On each side of a robot's body, the fixed nose and a removable side panel meet in an upright seam with a 0.6 mm gap. This part backs the seam from inside, holds both edges in line and keeps rain out.

Heights are above the deck, widths from the centre line:
- Both panels are 2 mm thick. Their outer faces rise at 296 to height 249, slope in to 265 at height 280, then run level inward.
- M4 screws pass through both panels 11 mm either side of the seam: at heights 37, 118 and 229 in the nose, at 118 and 229 in the side panel.
- Self-adhesive foam, 1.5 mm thick and squeezed to 1, goes between.
- Below, a sill ends at height 23. Above, a foam block under the roof's edge has its outer face at 256.
- Left and right sides both need it: 40 a year.

Rain runs down the shoulder as well as the side, so the strap has to follow the seam over both. It is one strip of 2 mm 5052 with two 45° bends, and its outer face lies 3 mm inside the panels' outer faces: 2 for the panel, 1 for the squeezed foam.

The strip is 44 wide, which leaves 11 mm of foam beyond each row of screws. It starts 1 mm above the sill and ends against the foam block under the roof, so the seals follow on from each other.

Clinch nuts in Ø5.4 holes take the M4 screws, as the back can't be reached once the panel is on. The pattern is the same on both sides of the seam, three holes each. One hole is not needed, but the same strap then fits left and right when turned round.

The part in CadQuery (millimetres):

```python
"""Seam strap, as it sits on the robot's left side.
x is the width from the centre line, y starts at the seam, and z starts at the ground, 320 below the deck."""

import math
import cadquery as cq

BOTH = (-1, 1)
CLINCH_HOLE = {3: 4.2, 4: 5.4, 5: 6.4}
SHEET = 2
BEND = 2
GASKET = 1
FLANK_X = 296
RIM = 340
SHOULDER = 569
TOP = 600
TOP_X = 265
EAVE_SEAL_T = 8
SEAM_SCREW = 11
NOSE_SCREW_Z = (357, 438, 549)
BAR = 20
BAR_X = 238
RAIL_EDGE = BAR_X + BAR / 2


def lap(inset):
    """The section of the panels' outer faces, moved inward, as (x, z) points."""
    mitre = inset * math.tan(math.pi / 8)
    return [(FLANK_X - inset, RIM + 4), (FLANK_X - inset, SHOULDER - mitre), (TOP_X - mitre, TOP - inset), (RAIL_EDGE + EAVE_SEAL_T, TOP - inset)]


LAP = SHEET + GASKET  # the strap lies so far inside the panels' outer faces
STRAP_HOLES = [(e * SEAM_SCREW, z) for e in BOTH for z in NOSE_SCREW_Z]  # one pattern serves both sides

# backs the seam up over the shoulder
outer, inner = lap(LAP), lap(LAP + SHEET)
strap = cq.Workplane("XZ").polyline(outer + inner[::-1]).close().extrude(2 * SEAM_SCREW, both=True)
for section, radius in ((outer, BEND + SHEET), (inner, BEND)):
    for x, z in section[1:3]:
        strap = strap.edges(cq.selectors.NearestToPointSelector((x, 0, z))).fillet(radius)

holes = (
    cq.Workplane("YZ", origin=(FLANK_X, 0, 0))
    .pushPoints(STRAP_HOLES)
    .circle(CLINCH_HOLE[4] / 2)
    .extrude(-12)
)

result = strap.cut(holes)
```
